The house exhaust draws air from a machine's gas box through a hole in its roof. We need the piece that joins the roof to the duct, 25 a year.

The roof is 1.5 mm sheet with a 94 mm hole. Taking the hole's axis and the roof's upper face as datum, four M4 screws come up from below on a 116 mm circle. The duct, 100 mm inside, slips on from above.

A pressure switch under the roof must sense the duct's suction. Its elbow has an M5 stud 4 mm long and a hexagon 8 mm across flats. Its 7 mm leg goes down through the roof 72 mm from the axis, midway between two of the screws.

The roof's upturned edges stand 72.5 mm from the axis at front and rear. The piece may not stand higher than the tower's post caps, 40 mm over the roof. The air can carry leaked silane, which may burn.

Burning silane rules out a plastic duct fitting, so the collar is aluminium. At 25 a year it is turned from thick 6061 tube and needs no mould.

The bore is 94 mm, like the hole in the roof, so the air meets no step. The spigot is 100 mm outside at its foot, which leaves a 3 mm wall. At that size all the way up it would have no clearance in the 100 mm duct, and a metal duct wouldn't slip on. So the top 19 mm of the spigot are turned to 99 mm outside, which gives the duct 1 mm of clearance on the diameter and leaves a 2.5 mm wall there. The flange is 128 mm across and clears the roof's edges by 8.5 mm. It is 8 mm thick, which gives the M4 threads two diameters of depth, so no nuts are needed on top. The whole collar is 38 mm high and stays under the post caps.

The M5 tapping for the switch goes through the spigot's wall 14 mm above the roof. There the elbow's hexagon clears the flange by 1.4 mm, and 19 mm of spigot remain above it for the duct. The elbow's leg passes 4.5 mm outside the flange.

The part in CadQuery (millimetres):

```python
"""Exhaust collar. Takes a 100 duct; the tapping in its wall gives the exhaust switch the duct's suction."""

import cadquery as cq

EXHAUST_D = 100
EXHAUST_BORE = 94
EXHAUST_CIRCLE = 116
TAPPING_Z = 14
SEAT_D = 99  # the duct slips over this
SEAT_Z = 19

flange, spigot, seat = EXHAUST_CIRCLE / 2 + 6, EXHAUST_D / 2, SEAT_D / 2

collar = (
    cq.Workplane("XZ")
    .polyline([(EXHAUST_BORE / 2, 0), (flange, 0), (flange, 7.5), (flange - 0.5, 8), (spigot, 8), (spigot, SEAT_Z), (seat, SEAT_Z), (seat, 37), (seat - 1, 38), (EXHAUST_BORE / 2, 38)])
    .close()
    .revolve(360, (0, 0), (0, 1))
)

bolt_holes = (
    cq.Workplane("XY")
    .polarArray(EXHAUST_CIRCLE / 2, 45, 360, 4)
    .circle(4 / 2)
    .extrude(8)
)
tapping = cq.Workplane("YZ", origin=(0, 0, TAPPING_Z)).circle(5 / 2).extrude(-flange)

result = collar.cut(bolt_holes).cut(tapping)
```
